This frame carries everything inside an 18.8 kg bench thermal cycler. Datum: mid-width on the bench; y rearward, z up, mm.

- Case inside: x ±159. Feet, M5: (±125, -165), (±125, 228), seat z 21. Front cover, M3: (±70, -191). Above it the screen's front slopes up rearward at 37.5°, its face through (y, z) (-209, 190).
- On the floor: supply 127 x 250 at (-85, 10), M4 at ±25, ±75; board at (85, 95), M3 at ±45, ±30; fuse block at (6, 112), M4 at ±14; earth stud (-48, 215).
- Rear face y 270: snap-in inlet, 47.5 x 27.5 at x -90, z 45, for 1.5 mm panels.
- Module rests at z 189; behind y 254 only its deck gasket, underside z 192, roofs the exhaust; finger pockets hang to z 170 over y 57 to 173, their ears and screws to z 184 over y 47 to 183.
- M3 through walls 309 apart, (y, z): (-214, 147), (-162, 187), (-60, 129), (125, 129), (185, 69). Through the rear: x -30 and 100, z 69.
- A fan of 116 bore at (50, -26) draws from below; air leaves behind, above z 80.
- Terminals stay reachable.
- 2,500 a year.

The floor, both walls and the rear must hold many parts in fixed places, so I fold them from one laser-cut blank. The inlet's snaps want 1.5 mm; galvanised steel of 1.52 suits them and takes clinch nuts and standoffs.

Air enters by 28 slots of 80 x 5, together 110 cm², just above the fan bore's 106. It leaves by 31 slots of 92 x 5, or 141 cm².

Below z 70 the walls stop short of the rear panel, which leaves room for its bend. Above that they run to within 0.3 of it, and the panel widens to 308, so exhaust cannot turn back round the corners.

The walls' upper edges are notched to z 169.5 for the finger pockets. Two windows of 135 x 76 in each wall give access to terminals and fuses with the case off. Pairs of slots in the floor leave bars for cable ties.

The part in CadQuery (millimetres):

```python
"""Chassis."""

import cadquery as cq

GRIP_Y = 115
GRIP_L = 112
POCKET_Z = 172
GRIP_EAR = (153.5, GRIP_L / 2 + 7)
FEET = [(x, y) for x in (-125, 125) for y in (-165, 228)]
CHIN_SCREWS = [(-70, -191), (70, -191)]
INTAKE = [(10 * k, y) for k in range(14) for y in (-110, -20)]
INTAKE_SLOT = (80, 5)
TILT, SCREEN_AT = 37.5, (0, -209, 190)
FRONT = cq.Location(SCREEN_AT, (1, 0, 0), TILT)
EAR_SCREWS = [(-30, -31), (35, -31)]
SHEET = 1.52
PLATE_T = 3.04
CLINCH = {3: 4.2, 4: 5.4, 5: 6.4}  # holes for self-clinching nuts, by thread
CHASSIS_HALF, CHASSIS_Z, CHASSIS_FRONT, CHASSIS_SIDE_END, CHASSIS_REAR, PANEL_HALF = 156, 21, -200, 256, 270, 138
CORNER_Z, WINDOW, WINDOWS = 70, (135, 76), [(-88, 77), (72, 77)]
SINK_Z = 189
PLATE_Z, INNER_HALF, PANEL_Y = SINK_Z + PLATE_T, CHASSIS_HALF - SHEET, CHASSIS_REAR - SHEET
DUCT_HALF = INNER_HALF - 0.3
DUCT_SCREWS, SHELF_SIDE_SCREWS, SHELF_SCREWS = [(-60, 129), (125, 129)], [(185, 69)], [(-30, 69), (100, 69)]
SUPPLY_AT = (-85, 10)
SUPPLY_SCREWS = [(x, y) for x in (-25, 25) for y in (-75, 75)]
INLET_AT, INLET_CUT, EARTH_AT = (-90, 45), (47.5, 27.5), (-48, 215)
FUSES_AT = (6, 112)
FUSES_SCREWS = [(-14, 0), (14, 0)]
CONTROL_AT = (85, 95)
CONTROL_HOLES = [(x, y) for x in (-45, 45) for y in (-30, 30)]
TIES = {"front": (-12, -140), "middle": (-12, 30), "rear": (12, 188), "data": (90, 180)}  # bars between two slots, for cable ties


def block(low, high):
    """A box between two opposite corners."""
    size = [b - a for a, b in zip(low, high)]
    return cq.Workplane("XY", origin=low).box(*size, centered=False)


def folded(outer, inner, bends):
    """Sheet between an outer and an inner block, with an inside radius of its thickness."""
    hollow = block(*inner).edges(bends).fillet(SHEET)
    return block(*outer).edges(bends).fillet(2 * SHEET).cut(hollow)


def about(centre, places):
    return [(centre[0] + x, centre[1] + y) for x, y in places]


def behind_bezel(y, z):
    """Where a point of the front lies in the side view."""
    return tuple((FRONT * cq.Location((0, y, z))).toTuple()[0][1:])


floor, top = CHASSIS_Z + SHEET, PLATE_Z + 0.3  # the rear reaches up to the deck gasket
step = [(GRIP_EAR[1] + 6, SINK_Z), (GRIP_EAR[1] + 5.5, SINK_Z - 5.5), (GRIP_L / 2 + 3, SINK_Z - 5.5), (GRIP_L / 2 + 2.5, POCKET_Z - 2.5)]
notch = [(GRIP_Y - y, z) for y, z in step] + [(GRIP_Y + y, z) for y, z in reversed(step)]
corner = [(CHASSIS_SIDE_END, SINK_Z), (CHASSIS_SIDE_END + 2, top), (PANEL_Y - 0.3, top), (PANEL_Y - 0.3, CORNER_Z), (CHASSIS_SIDE_END, CORNER_Z), (CHASSIS_SIDE_END, 0)]
side = [(CHASSIS_FRONT, 0), (CHASSIS_FRONT, 115), behind_bezel(-42, -40), behind_bezel(-42, -20), behind_bezel(47, -20), (-142, SINK_Z), *notch, *corner]

tray = folded(
    ((-CHASSIS_HALF, -300, CHASSIS_Z), (CHASSIS_HALF, 300, 230)),
    ((-INNER_HALF, -300, floor), (INNER_HALF, 300, 230)),
    "|Y and <Z",
)
rear = folded(
    ((-PANEL_HALF, 200, CHASSIS_Z), (PANEL_HALF, CHASSIS_REAR, top)),
    ((-PANEL_HALF, 200, floor), (PANEL_HALF, PANEL_Y, top)),
    "|X and >Y and <Z",
)
chassis = (
    tray
    .intersect(cq.Workplane("YZ", origin=(-200, 0, 0)).polyline(side).close().extrude(400))
    .union(rear)
    .union(block((-DUCT_HALF, PANEL_Y, CORNER_Z), (DUCT_HALF, CHASSIS_REAR, top)))  # shuts the corners of the exhaust side
)

floor_holes = (
    cq.Workplane("XY", origin=(0, 0, CHASSIS_Z))
    .pushPoints(INTAKE).slot2D(*INTAKE_SLOT, 90).extrude(SHEET)
    .pushPoints([p for tie in TIES.values() for p in about(tie, [(-3.5, 0), (3.5, 0)])]).slot2D(6, 2.5, 90).extrude(SHEET)
)
for places, d in ((FEET, CLINCH[5]), (CHIN_SCREWS + about(CONTROL_AT, CONTROL_HOLES), CLINCH[3]), (about(SUPPLY_AT, SUPPLY_SCREWS) + about(FUSES_AT, FUSES_SCREWS), 4.5), ([EARTH_AT], 4)):
    floor_holes = floor_holes.pushPoints(places).circle(d / 2).extrude(SHEET)

rear_holes = (
    cq.Workplane("XZ", origin=(0, CHASSIS_REAR, 0))
    .pushPoints([(8 * k, 133) for k in range(-15, 16)]).slot2D(92, 5, 90).extrude(SHEET)  # exhaust
    .pushPoints([INLET_AT]).rect(*INLET_CUT).extrude(SHEET)  # IEC 60320 C14 inlet with switch
    .pushPoints(SHELF_SCREWS).circle(2).extrude(SHEET)
)

# ways to the terminals and fuses, with the case off
windows = (
    cq.Workplane("YZ", origin=(-CHASSIS_HALF, 0, 0))
    .pushPoints(WINDOWS).rect(*WINDOW).extrude(2 * CHASSIS_HALF)
    .edges("|X").fillet(12)
)
side_screws = (
    cq.Workplane("YZ", origin=(-CHASSIS_HALF, 0, 0))
    .pushPoints(DUCT_SCREWS + SHELF_SIDE_SCREWS + [behind_bezel(*p) for p in EAR_SCREWS])
    .circle(2).extrude(2 * CHASSIS_HALF)
)

result = chassis.cut(floor_holes).cut(rear_holes).cut(windows).cut(side_screws)
```
